The last wheel of a small toy gearbox has to bring 400 rpm down to 100 and offer a drive socket at both the bottom and the top of a 30 mm high case, for cross-shaped shafts (6.05 mm over the gripping ribs, 1.95 mm thick) that reach 7.2 mm into the case. Heights count from the underside: the 1.6 mm walls have 8.1 mm bearing holes; the driving pinion, 10 teeth of module 0.5 with +0.35 profile shift, stands 12.5 mm from the axis between 7.6 and 10.3 mm; directly below it, from 5.6 to 7.6 mm, turns a wheel 15.65 mm across on the same spindle; and three posts, 7 mm from the axis, end at 7.8 mm. It carries 0.051 N m at stall, in grease, and 40,000 are needed a year.

One moulding serves as wheel, shaft and both sockets, which saves a joint that would have to carry the full torque.

- **Teeth:** four to one on a 10-tooth pinion asks for 40, with -0.35 shift to keep the centres at 12.5 mm. The wheel lies from 7.9 to 10.5 mm and shares 2.4 mm of width with the pinion. At stall the teeth carry 51/10 = 5.1 N.
- **Hub:** the wheel below the pinion comes within 4.7 mm of the axis. Here the hub is only about 4.1 mm in radius, which leaves 0.6 mm; above the wheel it is thicker.
- **Bearings:** 8 mm journals in the case's holes. The posts hold the wheel from below, and a shoulder stops it 0.2 mm under the top wall.
- **Sockets:** they grip over their innermost 3 mm and open outward with draft. The two cores meet in the middle, through a narrow bore.

Acetal moulds fine teeth well and slides in the case. The gate is on top of the hub.

The model, in CadQuery:

```python
"""Output gear."""

from math import acos, asin, cos, degrees, pi, radians, sin, tan
import cadquery as cq

PITCH = 10
HALF = PITCH / 2
DRAFT = 0.55
SLOPE = tan(radians(DRAFT))
PLAY = 0.2  # running clearance, and the room left in a stack of mouldings
CROSS_D, CROSS_RIB, CROSS_SEAT = 6, 2, 3
STUD_HOLE_D = 4
PRESSURE_ANGLE = 20


def polar(r, angle):
    return r * cos(radians(angle)), r * sin(radians(angle))


def turned(profile):
    """A body of revolution about z from (radius, z) points."""
    return cq.Workplane("XZ").polyline(profile).close().revolve(360, (0, 0), (0, 1))


def gear_outline(module, teeth, backlash, shift=0, addendum=1, dedendum=1.25):
    """Involute teeth, the first on +x."""
    angle, pitch_r = radians(PRESSURE_ANGLE), module * teeth / 2
    base, tip, root = pitch_r * cos(angle), pitch_r + module * (addendum + shift), pitch_r - module * (dedendum - shift)
    thickness = module * (pi / 2 + 2 * shift * tan(angle)) - backlash / 2

    def half_angle(r):
        at_r = acos(min(base / r, 1))
        return degrees(thickness / (2 * pitch_r) + tan(angle) - angle - tan(at_r) + at_r)

    flank = (base, (base + tip) / 2, tip)
    foot = half_angle(base)
    outline = cq.Workplane("XY").moveTo(*polar(base, -foot))
    for k in range(teeth):
        mid, following = 360 * k / teeth, 360 * (k + 1) / teeth
        up = [polar(r, mid - half_angle(r)) for r in flank]
        down = [polar(r, mid + half_angle(r)) for r in flank[::-1]]
        outline = (
            outline.threePointArc(up[1], up[2])
            .lineTo(*down[0])
            .threePointArc(down[1], down[2])
            .lineTo(*polar(root, mid + foot))
            .lineTo(*polar(root, following - foot))
            .lineTo(*polar(base, following - foot))
        )
    return outline.close()


def cross(diameter, rib, core, z):
    """The section of a bore for a cross-shaped shaft."""
    outer, inner = diameter / 2, core / 2
    a, b = degrees(asin(rib / 2 / outer)), degrees(asin(rib / 2 / inner))
    section = cq.Workplane("XY", origin=(0, 0, z)).moveTo(*polar(outer, -a))
    for mid in (0, 90, 180, 270):
        section = (
            section.threePointArc(polar(outer, mid), polar(outer, mid + a))
            .lineTo(*polar(inner, mid + b))
            .threePointArc(polar(inner, mid + 45), polar(inner, mid + 90 - b))
            .lineTo(*polar(outer, mid + 90 - a))
        )
    return section.close().val()


def cross_socket(depth):
    """A bore for a cross axle: a seat that grips from z = 0, then draft to z = depth."""
    more = 2 * SLOPE * (depth - CROSS_SEAT) * 1.1
    wires = [cross(CROSS_D + d, CROSS_RIB + d, STUD_HOLE_D + d, z) for z, d in ((0, 0), (CROSS_SEAT, 0), (depth, more))]
    return cq.Workplane(obj=cq.Solid.makeLoft(wires, True))


WALL = 1.6
FINE_MODULE, FINE_BACKLASH = 0.5, 0.12
SOCKET_DEPTH = 7.6  # of both sockets, from the case's underside and top
BOX_H = 30
OUTPUT_Z = 40
SHIFT = 0.35
OUTPUT_T = 2.6
FIRST_WHEEL_Z = 3.3
WHEEL_STEP = 2.3
HUB_D, HUB_JOURNAL_D = 9, 8
WHEEL_LEVELS = [FIRST_WHEEL_Z + i * WHEEL_STEP for i in range(3)]


def fine_wheel(teeth):
    return gear_outline(FINE_MODULE, teeth, FINE_BACKLASH, -SHIFT)


OUTPUT_ENDS = (0.2, BOX_H - 0.6)


def make_output_gear():
    """Wheel and hub in one, with a cross socket at each end. The hub is slim below its wheel, where the wheel on the pinion's spindle passes."""
    low, high = OUTPUT_ENDS
    hub, journal, wheel = HUB_D / 2, HUB_JOURNAL_D / 2, WHEEL_LEVELS[2]
    body = turned([(0, low), (journal, low), (journal, WALL + PLAY), (journal + 0.07, wheel), (hub + 0.3, wheel),
                   (hub + 0.05, BOX_H - WALL - PLAY), (journal, BOX_H - WALL - PLAY), (journal, high), (0, high)])
    teeth = fine_wheel(OUTPUT_Z).extrude(OUTPUT_T).translate((0, 0, wheel))
    socket = cross_socket(SOCKET_DEPTH)
    bore = turned([(0, HALF), (1.85, HALF), (1.7, BOX_H / 2), (1.85, BOX_H - HALF), (0, BOX_H - HALF)])
    return (
        body.union(teeth)
        .cut(socket.rotate((0, 0, 0), (1, 0, 0), 180).translate((0, 0, SOCKET_DEPTH)))
        .cut(socket.translate((0, 0, BOX_H - SOCKET_DEPTH)))
        .cut(bore)
    )


result = make_output_gear()
```
